Top of a 27 g folding quadcopter's body. Millimetres from its centre, y to the nose, z from the belly.

1. Lower shell: 31.2 square, walls 1 thick, joint at z 14. Lugs at (±16.6, ±16.6), top z 7.8, each pass a 1.4 tapping screw upward.
2. Arm hubs turn 118 degrees above the lugs: bore 3.3, z 7.9 to 13.9. A band of radius 4.2, z 9.5 to 10.7, has two notches 0.4 deep with 55 degree flanks; the active one faces the centre. Arms must hold against 10 mN m.
3. Flight board: top z 14.6, screws at (±10.6, 0). A switch plunger at (0, −9.4), top z 16.2, travels 0.2. A barometer at (−6.4, −6), top z 15.6, wears 1.5 mm foam, to be squeezed by 0.4. Below the board lie the WiFi board, top z 10.8, out to x ±14 at the sides and y 12.2 at the nose, and the battery, top z 9.8, out to y 14.5. Neither may rise.
4. A loose 4 mm key at (0, 5.4).
5. Trim plate on z 17.8, pegs 1.6 across at (±9.3, ±9.3).
6. Lens 4.4 across, nose, z 14, on a camera 6 square, y 11.2 to 13.6.
7. Blades sweep above z 19.4.
8. 1 m drop. 200,000 a year.

Weight and volume point to one thin ABS moulding, 1 mm thick, parted at its rim, with everything inside standing in the direction of pull.

At each corner a 3.2 mm post runs down through the hub to the lug, with a pilot for the screw. Beside it hangs the detent: a finger about 1 mm thick that widens from 1.3 mm at the tip to 3 mm at the root, so it bends evenly. It is wedged 0.18 mm on the notch's flanks and climbs 0.22 mm to leave. At about 10 N/mm, and less 0.11 mm of play, that is 2.9 N x tan 55° x 4 mm, or 17 mN m.

The power key is a tongue of the shell, freed by a 0.5 mm slit and rooted in the tail wall. Its stem stops 0.25 mm above the plunger, so the switch isn't held down. The second key gets a 4.4 mm hole. Two bosses carry the flight board, and half the lens opening lies in the rim.

The model, in FreeCAD:

```python
"""Upper shell."""

import math
import FreeCAD as App
import Part
from FreeCAD import Vector

DRAFT, FINE_DRAFT = 1, 0.6
KEY_PLAY = 0.2
BODY_HALF = 15.6
SHELL = 1
STEP, SPLIT, ROOF, PAD_TOP = 7.8, 14, 17.8, 18.6
PIVOT, KNUCKLE_R, KNUCKLE_TOP, POST_R, SMALL_PILOT_R = 16.6, 5.3, 16.4, 1.6, 0.55
CORNERS = (0, 90, 180, 270)  # turns from the tail right corner
PEG_GRID, PEG_R = (18.6, 18.6), 0.8
ROUND_KEY_Y, ROUND_KEY_R, POWER_Y, POWER_R, STEM_R = 5.4, 2, -9.4, 2.9, 0.7
POWER_ROOT = 15.3
POWER_GAP = 0.25
FINGER_T = 1
FINGER_TIP = 1.3
FINGER_ROOT = 3
FINGER_END = 9.7
FINGER_LEAD_IN = 0.3
CLICK = 0.22
PRELOAD = 0.18
SADDLE = [(-1, 4.2, 2.6, 16.1), (-4, 5, 3, 16.5), (-7, 6.4, 3.9, 17), (-10, 8.5, 6, 17.5)]  # from the pivot: distance, half widths at foot and crown, height
CREST = [(4.5, 1.9, 0.4), (1.6, 3, 0.4), (-0.8, 1, 0.4)]
ARM_OPEN = -45
ARM_PARTING = 10.6
HUB_R = 4.2
FINGER_X = CLICK + PRELOAD - HUB_R - FINGER_T / 2
POUCH, SWELL = (19, 24, 6), 0.7  # the cell, and the room over it for its tape and a tenth of its thickness
CASE_WALL = 1
CASE_PLAY = 0.15
COVER_T = 1.05
CASE_BOTTOM = SHELL + 0.05
CASE_FLOOR = CASE_BOTTOM + CASE_WALL
CASE_TOP = CASE_FLOOR + POUCH[2] + SWELL
PACK_TOP = CASE_TOP + COVER_T
THIN_BOARD = 0.8
WIFI_Z = PACK_TOP + 0.2
LINK_STACK = 3
WIFI_TOP = WIFI_Z + THIN_BOARD
WIFI_PLAN = [(14, -3.2, 1), (14, 2.6, 1), (11.4, 2.6, 1), (11.4, 12.2, 1)]
FLIGHT_Z = WIFI_TOP + LINK_STACK
FLIGHT_HALF = 13
FLIGHT_SCREW_X = 10.6
FLIGHT_TOP = FLIGHT_Z + THIN_BOARD
SMALL_SWITCH_HEIGHT = 1.6
BARO = (-6.4, -6)
BARO_SIZE = (2.5, 2, 1)
FOAM_SIZE = (4.5, 4.5, 1.5)
FOAM_Z = FLIGHT_TOP + BARO_SIZE[2] - 0.4  # squeezed by a quarter
CAMERA_SIZE, CAMERA_BACK, CAMERA_Z, LENS_R = 6, 11.2, SPLIT, 2.2
CAMERA_RIB = CAMERA_SIZE / 2 + 1.1


def tan(degrees):
    return math.tan(math.radians(degrees))


def both_sides(half):
    return [*half, *((-c[0], *c[1:]) for c in half[::-1])]


def outline(corners, inset=0):
    """A polygon through (x, y) or (x, y, corner radius), drawn in by the inset."""
    if sum(a[0] * b[1] - a[1] * b[0] for a, b in zip(corners, [*corners[1:], corners[0]])) < 0:
        corners = corners[::-1]
    points, arcs, ends = [Vector(c[0], c[1], 0) for c in corners], [], []
    for k, (corner, here) in enumerate(zip(corners, points)):
        back = (points[k - 1] - here).normalize()
        ahead = (points[(k + 1) % len(points)] - here).normalize()
        middle = (back + ahead).normalize()
        half = back.getAngle(ahead) / 2
        inward = inset if ahead.cross(back).z > 0 else -inset
        radius = corner[2] if len(corner) > 2 else 0
        if radius:
            radius -= inward
        tip = here + middle * (inward / math.sin(half))
        reach = radius / math.tan(half)
        start, end = tip + back * reach, tip + ahead * reach
        ends.append((start, end))
        if radius:
            arcs.append([Part.Arc(start, tip + middle * (radius / math.sin(half) - radius), end).toShape()])
        else:
            arcs.append([])
    edges = []
    for k, (_, start) in enumerate(ends):
        edges += arcs[k]
        edges.append(Part.LineSegment(start, ends[(k + 1) % len(ends)][0]).toShape())
    return Part.Face(Part.Wire(edges))


def frame(x0, x1, y0, y1, radius=0):
    return [(x0, y0, radius), (x1, y0, radius), (x1, y1, radius), (x0, y1, radius)]


def upright(face, x):
    """The face moved from the XY plane to the YZ plane at that x."""
    return face.transformed(App.Placement(Vector(x, 0, 0), App.Rotation(Vector(1, 1, 1), 120)).toMatrix())


def drafted(corners, start, end, angle=DRAFT):
    """The outline, true at the height start, drawn to the height end and narrowing on its way."""
    base = outline(corners).translated(Vector(0, 0, start))
    if not angle:
        return base.extrude(Vector(0, 0, end - start))
    tip = outline(corners, abs(end - start) * tan(angle)).translated(Vector(0, 0, end))
    return Part.makeLoft([base.OuterWire, tip.OuterWire], True, True)


def turned(profile):
    """A solid of revolution about z through (radius, z)."""
    points = [Vector(r, 0, z) for r, z in profile]
    return Part.Face(Part.makePolygon([*points, points[0]])).revolve(Vector(0, 0, 0), Vector(0, 0, 1), 360)


def pin(x, y, radius, start, end, angle=FINE_DRAFT):
    height, base, direction = abs(end - start), Vector(x, y, start), Vector(0, 0, end - start)
    if not angle:
        return Part.makeCylinder(radius, height, base, direction)
    return Part.makeCone(radius, radius - height * tan(angle), height, base, direction)


def slot(x, length, width, z):
    """A round-ended slot along y."""
    r, c = width / 2, (length - width) / 2
    return Part.Wire([
        Part.LineSegment(Vector(x + r, -c, z), Vector(x + r, c, z)).toShape(),
        Part.Arc(Vector(x + r, c, z), Vector(x, c + r, z), Vector(x - r, c, z)).toShape(),
        Part.LineSegment(Vector(x - r, c, z), Vector(x - r, -c, z)).toShape(),
        Part.Arc(Vector(x - r, -c, z), Vector(x, -c - r, z), Vector(x + r, -c, z)).toShape(),
    ])


def corner_place(turn, angle=0):
    """The pivot at one corner of the craft, its x axis at that angle."""
    up = Vector(0, 0, 1)
    return App.Placement(Vector(0, 0, 0), App.Rotation(up, turn)) * App.Placement(Vector(PIVOT, -PIVOT, 0), App.Rotation(up, angle))


KNUCKLES = [corner_place(turn, ARM_OPEN) for turn in CORNERS]


def at_knuckles(shape):
    return [shape.transformed(place.toMatrix()) for place in KNUCKLES]


def pad_form(plan, wall):
    """A raised pad round a key, which falls away toward the nose or the tail."""
    side = outline(both_sides([(BODY_HALF + 1, SPLIT), (BODY_HALF + 1, PAD_TOP - wall - 1.3), (11.5, PAD_TOP - wall, 10)]))
    pad = drafted(plan, SPLIT, PAD_TOP + 1, 3).common(upright(side, -10).extrude(Vector(20, 0, 0)))
    if not wall:
        # The rim, where the top meets the sides
        tops = [f for f in pad.Faces if f.BoundBox.ZMin > SPLIT + 1]
        others = [e for f in pad.Faces if f.BoundBox.ZMin < SPLIT + 1 for e in f.Edges]
        pad = pad.makeChamfer(0.4, [e for f in tops for e in f.Edges if any(e.isSame(o) for o in others)])
    return pad


def canopy_form(wall=0):
    """The upper shell as a solid; with a wall, the room inside it."""
    half = BODY_HALF - wall
    sections = []
    for z, inset in ((SPLIT, 0), (SPLIT + 1.2 - wall / 3, 0.1), (ROOF - 1.1 - wall * 0.7, 1.2 - wall * 0.2), (ROOF - wall, 3.2 - wall * 0.6)):
        w = half - inset
        sections.append(outline(frame(-w, w, -w, w, 4.5 - wall - inset / 3)).translated(Vector(0, 0, z)).OuterWire)
    canopy = Part.makeLoft(sections, True, True)
    if not wall:
        bends = [e for e in canopy.Edges
                 if abs(e.Vertexes[0].Z - e.Vertexes[-1].Z) < 0.01 and SPLIT + 1 < e.Vertexes[0].Z < ROOF - 1]
        canopy = canopy.makeFillet(2, bends)
    canopy = canopy.fuse(pad_form(both_sides([(4.5 - wall, ROUND_KEY_Y - 4.5 + wall, 4.3 - wall), (4.5 - wall, 10.2 + wall / 2, 1.5), (7.6 - wall * 1.2, 13 + wall / 4, 1.2 - wall / 2), (7.6 - wall * 1.2, half - 0.05, 1.2 - wall / 2)]), wall))
    canopy = canopy.fuse(pad_form(both_sides([(4.9 - wall, -half + 0.05, 1.2), (4.9 - wall, POWER_Y + 4.9 - wall, 4.7 - wall)]), wall))
    return canopy.fuse(at_knuckles(knuckle_cap(wall))).removeSplitter()


def knuckle_cap(wall):
    """The cone over a pivot with its six-sided crest, and the saddle that ties it to the body."""
    rim, crest = KNUCKLE_R - wall * 1.3, KNUCKLE_TOP + 0.8
    foot_point, top_point = Vector(-rim, 0, SPLIT), Vector(wall * 0.6 - 3.7, 0, KNUCKLE_TOP - wall)
    chord = (top_point - foot_point).normalize()
    bulge = (foot_point + top_point) * 0.5 + Vector(-chord.z, 0, chord.x) * (0.2 - wall / 10)
    side = Part.Arc(foot_point, bulge, top_point).toShape()
    rest = Part.makePolygon([top_point, Vector(0, 0, KNUCKLE_TOP - wall), Vector(0, 0, SPLIT), foot_point])
    cap = Part.Face(Part.Wire([side, *rest.Edges])).revolve(Vector(0, 0, 0), Vector(0, 0, 1), 360)
    sections = []
    for x, foot, crown, top in SADDLE:
        section = outline(both_sides([(foot - wall * 1.5 + (foot - crown) / 5, SPLIT - 0.5), (crown - wall * 0.6, top - wall, 1.5)]))
        sections.append(upright(section, x).OuterWire)
    cap = cap.fuse(Part.makeLoft(sections, True, False, False, 8))
    cap = cap.common(Part.makeBox(40, 40, 10, Vector(-20, -20, SPLIT)))
    if not wall:
        cap = cap.fuse(drafted([*CREST, *((x, -y, r) for x, y, r in CREST[::-1])], SPLIT + 0.5, crest, 6))
        cap = cap.cut(drafted([(3.5, -1.3), (3.5, 1.3), (1.7, 2), (0.1, 0.65), (0.1, -0.65), (1.7, -2)], crest, crest - 0.4, 30))
    return cap


def pivot_post():
    """The post with its shoulder and pilot hole, and the detent finger, which tapers so that it bends evenly; its chamfered end leads it into the notch."""
    root = KNUCKLE_TOP - 0.5
    post = turned([(0, STEP), (POST_R - 0.25, STEP), (POST_R - 0.06, STEP + 0.3), (POST_R, SPLIT), (2.5, SPLIT), (2.5, root), (0, root)])
    post = post.cut(pin(0, 0, SMALL_PILOT_R, STEP, STEP + 4.8))
    sections = []
    for z, width, less in ((FINGER_END, FINGER_TIP, FINGER_LEAD_IN), (FINGER_END + FINGER_LEAD_IN, FINGER_TIP + 0.01, 0), (ARM_PARTING + 0.2, FINGER_TIP + 0.03, 0), (root, FINGER_ROOT, 0)):
        sections.append(slot(FINGER_X, width - less, FINGER_T + 2 * (z - FINGER_END) * tan(0.55) - less, z))
    return post.fuse(Part.makeLoft(sections, True, True))


def lens_opening():
    """Half of it lies in each shell."""
    return Part.makeCylinder(LENS_R + 0.1, 2 * SHELL, Vector(0, BODY_HALF - SHELL / 2 - SHELL, CAMERA_Z), Vector(0, 1, 0))


def power_key(grow):
    """The plan of the power key, grown all round, through the height of its slot."""
    disc = pin(0, POWER_Y, POWER_R + grow, POWER_ROOT, PAD_TOP, 0)
    return disc.fuse(drafted(frame(-2.1 - grow, 2.1 + grow, -BODY_HALF - 1, POWER_Y), POWER_ROOT, PAD_TOP, 0))


shell = canopy_form().cut(canopy_form(SHELL))
shell = shell.fuse(at_knuckles(pivot_post()))

# The power key is a tongue of the shell, rooted in the tail wall; its stem stands just clear of the switch
shell = shell.cut(power_key(0.5).cut(power_key(0)).removeSplitter())
shell = shell.fuse(pin(0, POWER_Y, STEM_R, FLIGHT_TOP + SMALL_SWITCH_HEIGHT + POWER_GAP, PAD_TOP - 0.5, -DRAFT))
low, high = PAD_TOP - 0.2, PAD_TOP + 0.15
mark = pin(0, POWER_Y, 2.3, low, high, 0).cut(pin(0, POWER_Y, 1.9, low, high, 0))
mark = mark.cut(drafted(frame(-1.2, 1.2, POWER_Y - 3, POWER_Y), low, high, 0))
mark = mark.fuse(drafted(frame(-0.2, 0.2, POWER_Y - 2.4, POWER_Y + 0.2), low, high, 0))
shell = shell.fuse(mark)
shell = shell.cut(pin(0, ROUND_KEY_Y, ROUND_KEY_R + KEY_PLAY, PAD_TOP, PAD_TOP - SHELL, 0))

# Holes for the top plate's pegs and bosses for the flight board
shell = shell.cut([pin(sx * PEG_GRID[0] / 2, sy * PEG_GRID[1] / 2, PEG_R + 0.12, ROOF, ROOF - SHELL, 0) for sx in (-1, 1) for sy in (-1, 1)])
shell = shell.fuse([pin(s * FLIGHT_SCREW_X, 0, 1.5, FLIGHT_TOP, ROOF - 0.5, -FINE_DRAFT) for s in (-1, 1)])
shell = shell.cut([pin(s * FLIGHT_SCREW_X, 0, SMALL_PILOT_R, FLIGHT_TOP, ROOF) for s in (-1, 1)])

# A hollow stud presses the foam that keeps draughts off the barometer
shell = shell.fuse(pin(*BARO, 1.6, FOAM_Z + FOAM_SIZE[2], ROOF - 0.5, -FINE_DRAFT))
shell = shell.cut(pin(*BARO, SMALL_PILOT_R, FOAM_Z + FOAM_SIZE[2], ROOF - SHELL))

# Four ribs pilot the lower shell. Those at the sides back the WiFi board; those at the nose flank the camera and hold the battery down
pilot = BODY_HALF - SHELL - 0.15
ribs = []
for s in (1, -1):
    ribs.append(drafted(frame(s * (FLIGHT_HALF + 0.25), s * pilot, -1.1, 1.1), WIFI_TOP + 0.1, ROOF - 1.6, -FINE_DRAFT))
    ribs.append(drafted(frame(s * (FLIGHT_HALF + 1), s * (BODY_HALF - SHELL / 2), -1, 1), SPLIT, SPLIT + 1.3, 0))
    ribs.append(drafted(frame(s * (CAMERA_SIZE / 2 + 0.12), s * CAMERA_RIB, WIFI_PLAN[-1][1] + 0.3, pilot), PACK_TOP + CASE_PLAY, ROOF - 0.3, -FINE_DRAFT))
    ribs.append(drafted(frame(s * (CAMERA_SIZE / 2 + 0.15), s * (CAMERA_RIB - 0.03), pilot - 0.5, BODY_HALF - SHELL / 2), SPLIT, SPLIT + 2.9, 0))
ribs.append(drafted(frame(-0.5, 0.5, CAMERA_BACK, CAMERA_BACK + 2.2), CAMERA_Z + CAMERA_SIZE / 2, ROOF, 0))
shell = shell.fuse(ribs)
shell = shell.cut(lens_opening())

result = shell.removeSplitter()
Part.show(result)
```
